The road wheels of a tracked robot run on the inside of a roller chain. Each wheel is two rigid half-wheels back to back, and each half needs a soft running face that also keeps the chain in line when the robot turns.

From the wheel's mid-plane outward, the rigid half has a drum of 144 mm diameter up to 13 mm, then a lip of 168 mm diameter up to 17 mm.

The chain is centred on the mid-plane and is 15.2 mm wide over its pins. The inner edges of its link plates run 76 mm from the wheel's axis. Tabs on the chain pass over the lip at a radius of 90 mm.

At worst half of 82 kg stands on one wheel, so 200 N on each half, rolling over stair edges in wet and grit. Eight per robot, 80 a year.

The chain needs a cushion below and a guide beside it, so the section is a sleeve with a collar. Between the drum and the chain's plates lie 4 mm, and rubber fills them. The collar's wall stands 10 mm from the mid-plane, which leaves 2.4 mm beside the pins, so the chain is guided but doesn't rub on a straight run.

The collar covers the lip's flank and its rim with 3 mm each. That makes it 174 mm across and keeps it 3 mm clear of the tabs. Its outer edge is rounded by 2.5 mm.

Natural rubber stands up well to knocks and abrasion, though oil from the chain will age it. I press the ring in a two-part mould that opens at the collar's wall. Seen from there no face is undercut, so both mould halves draw straight off. The finished ring is glued on its half-wheel.

CAD program (CadQuery, mm):

```python
"""Tyre half. The rubber on a disc's drum and lip. Two leave a groove for the chain."""

import cadquery as cq

WHEEL_D = 174
WHEEL_W = 34
WHEEL_GROOVE = 152
TYRE_GAP = 10
TREAD_T = 4
FACING_T = 3

DRUM_R, LIP_R = WHEEL_GROOVE / 2 - TREAD_T, WHEEL_D / 2 - FACING_T

r, half, back = WHEEL_D / 2, WHEEL_W / 2, TYRE_GAP + FACING_T

result = (
    cq.Workplane("XZ")
    .moveTo(DRUM_R, 0)
    .lineTo(WHEEL_GROOVE / 2, 0)
    .lineTo(WHEEL_GROOVE / 2, TYRE_GAP)
    .lineTo(r, TYRE_GAP)
    .lineTo(r, half - 2.5)
    .tangentArcPoint((-2.5, 2.5))
    .lineTo(LIP_R, half)
    .lineTo(LIP_R, back)
    .lineTo(DRUM_R, back)
    .close()
    .revolve(360, (0, 0), (0, 1))
)
```
